Between the router's fixed Z plate and its plastic lead-screw nut there is a gap to fill, and the full thrust of the screw must cross it: 960 N at a stall, up or down.

Datum: the plate's face; the centre is the middle of its pocket, midway between the nut's two screws.
- The plate has a pocket 2 mm deep, 16.05 mm along the thrust and 42 mm across, with 4 mm corner radii.
- The nut's seat is 14 mm above the face and the screw's axis 20 mm above it. The seat measures 34 mm across. Along the thrust it runs 10 mm down and 14 mm up from the centre; above that come a 2 mm slit and the nut's sprung leaf, which must stay free.
- In the seat are two hexagon pockets, 8.2 across flats and 5 deep, 20 mm apart across the thrust, points along it.
- An M5 screw passes through each. Since they clamp plastic, they take 1.5 N m at most.
- A switch lead, 3 mm in diameter, must pass across the plate's middle, along the thrust.
- Four carriages stand on the plate, 12 mm high. Their ends are 10 mm above and below the centre, and their inner sides 14 mm to its left and right.

Make 600 a year.

Screws at 1.5 N m can't be trusted to carry thrust by friction through plastic, so the shape carries it. The foot is 16 mm long and stands in the 16.05 mm pocket. On top, two hexagon bosses, 8.1 across flats and 4.5 high, enter the nut. At 960 N each presses on the plastic with 480/(8.1 x 4.5) = 13 MPa.

The screws must still stop it from tipping. Each pulls 1.5/(0.2 x 0.005) = 1,500 N. Two of them, 8 mm from the foot's edge, resist 24 N m, against 960 x 0.022 = 21 N m about the foot's bottom edge. That margin shrinks as the plastic relaxes, so the screws need a later check.

The body is 34 mm wide like the nut and 16 mm high: 14 for the gap and 2 in the pocket. A groove in the foot, 5 mm wide, leaves 5 mm of height above the plate for the lead.

I mill it from 6061-T6 bar, bosses first, with 5.5 mm holes through them, and anodise it.

The part in CadQuery (millimetres):

```python
"""Z nut spacer. Its foot stands in the Z plate's pocket, and its two bosses in the pockets of the nut block.
The foot's underside lies on z = 0, 2 mm below the plate's face; the thrust runs along y."""

import math

import cadquery as cq

M5, M4, M3 = 5, 4, 3
CLEAR = {M5: 5.5, M4: 4.5, M3: 3.4}
GRID = 20
BEAM_D = 2 * GRID
MINI = dict(w=15, h=10, waist=12.6, pitch=40, screw=M3, hole=3.5, bore=6, sink=4.5, top=16, gap=4,
            block_w=32, steel=26.7, cap=5.15, seal=1.5, along=20, across=25, deep=4, seal_screws=(5, 12.7), nipple=0)
NUT_W = 34
NUT_T = 12
NUT_HOLES = 20
NUT_POCKET = 5
NUT_POCKET_AF = 8.2
NUT_BOSS_AF, NUT_BOSS_H = NUT_POCKET_AF - 0.1, NUT_POCKET - 0.5
CHANNEL_SCREW = BEAM_D / 2 - 4  # the lead screw's axis, from the middle of the slide's beam, which is 40 mm deep
Z_SPACER_L, Z_SPACER_H = 16, BEAM_D / 2 + MINI["top"] - CHANNEL_SCREW - NUT_T / 2
Z_SEAT_DEPTH = 2
CABLE_GROOVE = 5
ON_FLOOR = (True, True, False)
NUT_PATTERN = [(s * NUT_HOLES / 2, 0) for s in (-1, 1)]

boss_r = NUT_BOSS_AF / 2 / math.cos(math.radians(30))
hexagon = [(boss_r * math.cos(math.radians(a)), boss_r * math.sin(math.radians(a))) for a in range(30, 390, 60)]
bosses = (
    cq.Workplane("XY")
    .workplane(offset=Z_SEAT_DEPTH + Z_SPACER_H)
    .placeSketch(cq.Sketch().push(NUT_PATTERN).polygon(hexagon + hexagon[:1]))
    .extrude(NUT_BOSS_H)
)
groove = cq.Workplane("XY").box(CABLE_GROOVE, Z_SPACER_L, Z_SEAT_DEPTH + CABLE_GROOVE, centered=ON_FLOOR)

result = (
    cq.Workplane("XY")
    .box(NUT_W, Z_SPACER_L, Z_SEAT_DEPTH + Z_SPACER_H, centered=ON_FLOOR)
    .union(bosses)
    .cut(groove)
    .faces(">Z")
    .workplane(origin=(0, 0, 0))
    .pushPoints(NUT_PATTERN)
    .hole(CLEAR[M5])
)
```
